This is the permanent magnet of a twelve-pole synchronous rotor. From rest, it must fall into step with a field turning at 500 rpm, or 600 on 60 Hz supply, so inertia counts as much as strength.

- Stator: two sets of steel poles, end to end, with their faces at radius 12.5. The steel faces at the two ends are 20.5 mm apart.
- Running play of the rotor on its axle: 0.05 mm to each side.
- Hub: a plastic sleeve, Ø18.8 at the top and slightly tapered, reaches 10 mm down inside the magnet. A Ø22 lip rests on its top face. Two half-round keys on the sleeve, up to R0.7 and 2 mm long, sit on opposite sides just under the lip and carry up to 20 N·mm.

The joint is glued in a jig that centres the outside of the magnet. 300,000 a year.

Low inertia calls for a ring. Ferrite is pressed in a twelve-pole field, so the material is oriented for its poles, then fired. It is magnetised only after gluing, so that it collects no steel dust before then.

The outside is Ø24.2, which leaves 0.4 mm to the stator, or 0.35 with the play taken up. Firing alone won't hold that, so the outside is ground. The bore can't stay as fired either: sizes scatter by about 2% in firing, which is 0.19 mm on its radius, and the sleeve has only 0.1 mm of room all round. A tight ring would not go on. So the bore must be pressed undersize and ground to Ø19 +0.1/0, with its axis within 0.05 mm of the outside's. The jig centres the outside, and glue fills the gap.

With a Ø19 bore the wall is 2.6 mm. A solid cylinder of this size would have 1.6 times the inertia. The ring is 16.5 mm long, so it lies under both sets of poles and clears the end faces.

Two R0.8 grooves run the full length of the bore, so the press can form them. They leave 1.8 mm of wall and, at nominal size, 0.2 mm for glue over the keys. They stay as fired, and 2% of their 10.3 mm reach from the axis takes all of that room. As drawn they are too shallow: they must be R1 before the press tool is made, which leaves 1.6 mm of wall.

The part in build123d (millimetres):

```python
"""Magnet. Ferrite ring, oriented and magnetised with twelve poles; two grooves key it to the hub."""

from build123d import *

CLAW_R = 12.5
AIR_GAP = 0.4
MAGNET_BORE_R = 9.5
MAGNET_H = 16.5
MAGNET_KEY_R = 0.8

with BuildPart() as magnet:
    with BuildSketch():
        Circle(CLAW_R - AIR_GAP)
        Circle(MAGNET_BORE_R, mode=Mode.SUBTRACT)
        with PolarLocations(MAGNET_BORE_R, 2):
            Circle(MAGNET_KEY_R, mode=Mode.SUBTRACT)
    extrude(amount=MAGNET_H)

result = magnet.part
```
